- Closes the rear of an underwater motor housing; opened to reach the motor's plug.
- Datum: the housing's end face, z inward.
- Housing: 68 mm outside; mouth bored 58.4 mm to z = 7.2, tapering to a 57 mm bore at z = 9.1. Three M3 x 12 countersunk screws pass its wall at z = 5, 120 degrees apart.
- O-ring: 52.07 x 2.62 mm, sealing in the 57 mm bore.
- Motor: 40 mm across, rear face at z = 18. Its plug fills 16.5 x 8 mm about the axis from z = 7.9, with leads leaving sideways.
- A leak probe, 4 x 10 x 4 mm, must lie at the lowest point: 25 mm off the axis where the housing lies level, 12 mm off it where the housing stands on its tail, leaning 25 degrees.
- Under the leaning housing runs a skid, a 42.2 mm tube, whose near side lies at z = -15. It is unscrewed before the cap comes off.
- 15 bar outside, salt water.
- 240 a year.

Turned PVC suits a wet round plug, and the screw threads are cut straight into it.

The spigot has two diameters. The first, 58.28 mm, fills the mouth and takes the screws; the second, 56.88 mm, carries the O-ring in a groove of 52.9 mm root. That leaves 2.05 mm for a 2.62 mm cord, 22% squeeze. The ring passes the wide mouth freely and is squeezed only on the taper. The screw holes lie on its wet side, so they are blind.

A 32 mm well, 6 mm deep below its flare, makes room for the plug. It widens to 46 mm for the leads, and the rim left outside it is just wide enough for the probe. The leaning housing's probe lies on the well's floor, at its low side.

Water presses the 64 mm shoulder on the housing with 1.5 x 2,552 mm² = 3.8 kN. The domed end is 12 mm thick around its central pip; as a free disc of 30 mm radius it sees 1.24 x 1.5 x (30/12)² = 12 MPa.

The model, in FreeCAD:

```python
"""Tail cap."""

import math
import FreeCAD as App
import Part
from FreeCAD import Vector

PITCH = {3: 0.5}


def tan(degrees):
    return math.tan(math.radians(degrees))


def radial(angle, r, z):
    """On a round piece at radius r and height z, with Z pointing outward."""
    turn = App.Placement(Vector(0, 0, 0), App.Rotation(Vector(0, 0, 1), angle))
    return turn * App.Placement(Vector(r, 0, z), App.Rotation(Vector(0, 1, 0), 90))


def tapped(place, size, thread):
    """The cutter for a tapped hole that runs along -Z of its place."""
    d = size - PITCH[size]
    depth = thread + 2 * PITCH[size]
    tip = d / 2 * tan(31)
    corners = [(0, -depth - tip), (d, -depth), (d, -thread), (size, -thread), (size, 0.5), (0, 0.5)]
    points = [Vector(x / 2, 0, z) for x, z in corners]
    face = Part.Face(Part.makePolygon(points + points[:1]))
    cutter = face.revolve(Vector(0, 0, 0), Vector(0, 0, 1), 360)
    return cutter.transformed(place.toMatrix())


CAN_BORE = 57
CAN_END_D = 64
MOUTH_D = 58.4
MOUTH_L = 7.2
SPIGOT_D, STEP_D, STEP_L = CAN_BORE - 0.12, MOUTH_D - 0.12, MOUTH_L - 0.2
TAIL_GROOVE = (52.9, 10.2, 3.3)
TAIL_L, TAIL_DOME = 16, 9                           # the leaning housing's cap ends 2 short of the skid, and comes off once that is unscrewed
DOME_R = 70
PIP_D, PIP_H = 14, 4
THIRDS = (0, 120, 240)
CAN_SCREW_Z = 5
TAIL_WELL, TAIL_FLARE, TAIL_FLOOR = 32, 46, 3       # room for the motor's plug and its leads

# half section as (diameter, z), from the dome's rim up the outside and down the inside
TAIL_CAP = [
    (CAN_END_D, -2), (CAN_END_D, 0), (STEP_D, 0),
    (STEP_D, STEP_L - 0.3), (STEP_D - 2 * 0.3, STEP_L), (SPIGOT_D, STEP_L),
    (SPIGOT_D, TAIL_L - 1), (SPIGOT_D - 2 * 1, TAIL_L),
    (TAIL_FLARE, TAIL_L), (TAIL_WELL, 9), (TAIL_WELL, TAIL_FLOOR), (0, TAIL_FLOOR),
    (0, -TAIL_DOME - PIP_H), (PIP_D - 2 * 1, -TAIL_DOME - PIP_H), (PIP_D, -TAIL_DOME - PIP_H + 1),
    (PIP_D, -TAIL_DOME), (18, -TAIL_DOME)]
points = [Vector(d / 2, 0, z) for d, z in TAIL_CAP]

# the convex dome closes the outline
start, end = points[-1], points[0]
chord = end - start
sagitta = DOME_R - math.sqrt(DOME_R ** 2 - (chord.Length / 2) ** 2)
outward = Vector(chord.z, 0, -chord.x).normalize()
middle = (start + end) * 0.5 + outward * sagitta
dome = Part.Arc(start, middle, end).toShape()

profile = Part.Face(Part.Wire([dome] + Part.makePolygon(points).Edges))
cap = profile.revolve(Vector(0, 0, 0), Vector(0, 0, 1), 360)

root, low, width = TAIL_GROOVE
groove = Part.makeCylinder(root / 2 + 5, width, Vector(0, 0, low)).cut(
    Part.makeCylinder(root / 2, width, Vector(0, 0, low)))
cap = cap.cut(groove)

TAIL_HOLES = [tapped(radial(angle, STEP_D / 2, CAN_SCREW_Z), 3, 8.5) for angle in THIRDS]
for hole in TAIL_HOLES:
    cap = cap.cut(hole)

result = cap
Part.show(result)
```
